On the palm side of a prosthetic hand's forearm cuff, the soft wrap's two edges part toward the elbow. Something must bridge them there and give the rear strap a surface to fasten on.

Measure angles round the cuff's half rounds, from the palm side by way of the thumb side. The piece is sewn to the cuff's thumb-side edge at 28°. The strap is hook-faced tape, 30 mm wide, whose upper edge lies 73.5 mm below the wrist axis. It comes over the back and down the far side, and ends at 322°. The cuff's outside there is two half rounds of 30 mm radius, with a flat of about 16 mm across the palm side.

The strap can carry 62 N in all, half in each leg. Expect sweat and daily opening. Make 150 a year.

Half of 62 N is 31 N, a light pull for woven tape, so fastening area and comfort decide the piece. It is loop-faced tape, 30 mm wide like the strap, 1 mm thick and hot-cut at both ends.

It starts at the seam at 28°, crosses the palm side's flat, and goes on round the far side to 228°. That takes about 101 mm of tape. The strap comes the other way as far as 322°, so the two lap over 94°, about 50 mm. The pull is spread over roughly 1500 mm², or 0.02 MPa.

The loop face is outward to meet the hooks, so on the closed cuff the hooks face inward and are covered. When the strap is opened they are bare, and can scratch skin or catch a sleeve. Because the tab crosses the gap between the wrap's edges, it also holds them down.

The model, in CadQuery:

```python
"""Rear strap tab, in its worn shape.

z = 0 is level with the wrist axis, and z runs toward the hand; +x is the palm side, +y the thumb side.
"""

import math

import cadquery as cq

CUFF_FLAT, CUFF_TAPER = 12, 1.2  # the flat at the wrist; degrees a side
PAD_R, PAD_T, FRAME_T, WRAP_T, EDGING_T, STRAP_T = 22.5, 2, 3, 1.5, 1, 1  # the pad's inside radius, then the thickness of each layer
FRAME_R = PAD_R + PAD_T
WRAP_R = FRAME_R + FRAME_T
EDGING_R = WRAP_R + WRAP_T
STRAP_R = EDGING_R + EDGING_T
STRAP_WIDTH, STRAP_TOPS = 30, (-32.5, -73.5)
TAB_SEWN = 28
TAB_END = 228


def far_half(band):
    """A band set along the half round at +y, as far as the cuff's middle plane."""
    return (
        band.rotate((0, 0, 0), (1, 0, 0), CUFF_TAPER)
        .translate((0, CUFF_FLAT / 2, 0))  # on the axis of the half round at +y
        .intersect(cq.Workplane("XY").box(200, 100, 300, centered=(True, False, True)))
    )


def band_side(turn, radius, top):
    def at(r, degrees):
        return r * math.cos(math.radians(degrees)), r * math.sin(math.radians(degrees))

    outer = radius + STRAP_T
    band = (
        cq.Workplane("XY", origin=(0, 0, top))
        .moveTo(radius, -20)
        .lineTo(outer, -20)
        .lineTo(outer, 0)
        .threePointArc(at(outer, turn / 2), at(outer, turn))
        .lineTo(*at(radius, turn))
        .threePointArc(at(radius, turn / 2), (radius, 0))
        .close()
        .extrude(-STRAP_WIDTH)
    )
    return far_half(band)


top = STRAP_TOPS[1]

# from the palm side's flat, one side bends toward the thumb side and the other toward the far side
thumb_side = band_side(TAB_SEWN, STRAP_R, top)
far_side = band_side(360 - TAB_END, STRAP_R, top).mirror("XZ")

result = thumb_side.union(far_side, clean=True)
```
